Four of these hold a microplate in a shaker's tray with nothing to tighten: each presses the plate's edge with about 4 N from a pocket in the nest's wall, and a hand must get the plate in past all four with 20 N at most. Taking the wall's face and the tray's underside as datums, the pocket is 16 mm wide, 1.55 mm deep and 12.9 mm high at its back, and opens downwards through the 2 mm floor, in a slot that reaches 1.4 mm inside the face; the plate's edge stands 0.1 to 1.1 mm inside the face, usually 0.6 mm. A recess under the floor, 0.8 mm deep and 14.7 mm wide, runs 8.3 mm inwards and has two 1.5 mm plastic studs, 7 mm apart and 4.5 mm from the face; the parts see spills, washing and 70% ethanol every working day for five years, and 12,000 are needed annually.

A steady push for five years in a wet tray calls for metal, so the spring is stamped from 0.3 mm stainless 301, hard-rolled to 1,500 MPa tensile strength, in a progressive die, then tumbled and passivated.

The pocket is too low for a simple soft leaf. Held rigidly, a leaf 5 mm wide and 7.9 mm long has 3 × 190,000 × 0.0113 / 7.9³ = 13 N/mm, or about 14 N at 1.1 mm. So it hangs from a bridge on two 2 mm legs, which flex with it. The estimate is 4 N at 750 MPa, still to be tested.

The leaf's crest reaches 1.8 mm into the nest. A usual plate presses it back by about 1.1 mm, the smallest still by 0.6 mm. The largest presses it back by 1.7 mm, in proportion about 6 N and 1,160 MPa. That is only just below the roughly 1,250 MPa at which this strip yields (at 1,300 MPa tensile strength it could yield from about 965 MPa), so the test must include such a plate, for lasting set and for the 20 N push. The leaf slopes, so a plate coming from above pushes it aside, and its tip turns back to keep the cut edge off the plate.

The foot has two 1.7 mm holes for the studs, and leaves 0.5 mm of the recess for their staked heads. Bends run across the grain at 1.2 mm inside radius, four thicknesses, against cracking.

CAD program (FreeCAD, mm):

```python
"""Leaf spring."""

import math
import FreeCAD as App
import Part
from FreeCAD import Vector

FLOOR = 2
RIM, BACK_WALL = 2.9, 1.2
LIP_W = 14
FLOOR_SLOT = 1.4
POCKET, POCKET_TOP = RIM - BACK_WALL - 0.15, 12.9  # the room under a lip; its roof slopes, so that a rising flange slides off
TONGUE_T = 1.2
STRIP, STRIP_R, STRIP_CORNER, LEAF_W, LEAF_GAP, LEAF_TOP, ROOT_R = 0.3, 1.2, 0.45, 5, 2.5, 11, 0.9  # the frame's legs and bridge flex with the leaf
RECESS = FLOOR - TONGUE_T  # sinks a spring's foot and the heads of its studs into the floor
SPRING_Y, SPRING_Z, SPRING_TOP, SPRING_FOOT = POCKET - STRIP / 2, RECESS - STRIP / 2, POCKET_TOP - 0.2, 8
FRAME_PATH = [(SPRING_Y, SPRING_TOP), (SPRING_Y, SPRING_Z), (-SPRING_FOOT, SPRING_Z)]
LEAF_PATH = [(SPRING_Y, SPRING_TOP), (SPRING_Y, LEAF_TOP - 1.3), (-1.75, 3.8), (-1.4, 2.8)]  # free: a plate presses it back by 1.1
STUDS = [(-3.5, -4.5), (3.5, -4.5)]
STUD_HOLE = 1.7

def strip(path, width):
    points = [Vector(-width / 2, y, z) for y, z in path]
    radius = STRIP_R + STRIP / 2

    # points of the centre line with their directions: three for each bend
    line = [(points[0], points[1] - points[0])]
    for a, b, c in zip(points, points[1:], points[2:]):
        u, v = (b - a).normalize(), (c - b).normalize()
        half = u.getAngle(v) / 2
        reach = radius * math.tan(half)
        middle = b + (v - u).normalize() * (radius / math.cos(half) - radius)
        line += [(b - u * reach, u), (middle, u + v), (b + v * reach, v)]
    line.append((points[-1], points[-1] - points[-2]))

    # down one side of the strip and back up the other
    sides = [[p + Vector(1, 0, 0).cross(d).normalize() * offset for p, d in line] for offset in (-STRIP / 2, STRIP / 2)]
    sides[1].reverse()
    edges = []
    for side, other in (sides, sides[::-1]):
        for i in range(0, len(side), 3):
            edges.append(Part.LineSegment(side[i], side[i + 1]).toShape())
            if i + 3 < len(side):
                edges.append(Part.Arc(*side[i + 1:i + 4]).toShape())
        edges.append(Part.LineSegment(side[-1], other[0]).toShape())
    section = Part.Face(Part.Wire(edges))
    return section.extrude(Vector(width, 0, 0))

def corners(shape):
    return [e for e in shape.Edges if math.isclose(e.Length, STRIP, abs_tol=0.001)]

def at_root(edge):
    return abs(edge.CenterOfMass.z - LEAF_TOP) < STRIP

window_w = LEAF_W + 2 * LEAF_GAP
window = Part.makeBox(window_w, FLOOR_SLOT + RIM, LEAF_TOP, Vector(-window_w / 2, -FLOOR_SLOT, 0))
spring = strip(FRAME_PATH, LIP_W).cut(window)
spring = spring.fuse(strip(LEAF_PATH, LEAF_W)).removeSplitter()
spring = spring.makeFillet(STRIP_CORNER, [e for e in corners(spring) if not at_root(e)])
spring = spring.makeFillet(ROOT_R, [e for e in corners(spring) if at_root(e)])
for x, y in STUDS:
    spring = spring.cut(Part.makeCylinder(STUD_HOLE / 2, FLOOR, Vector(x, y, 0)))

result = spring
Part.show(result)
```
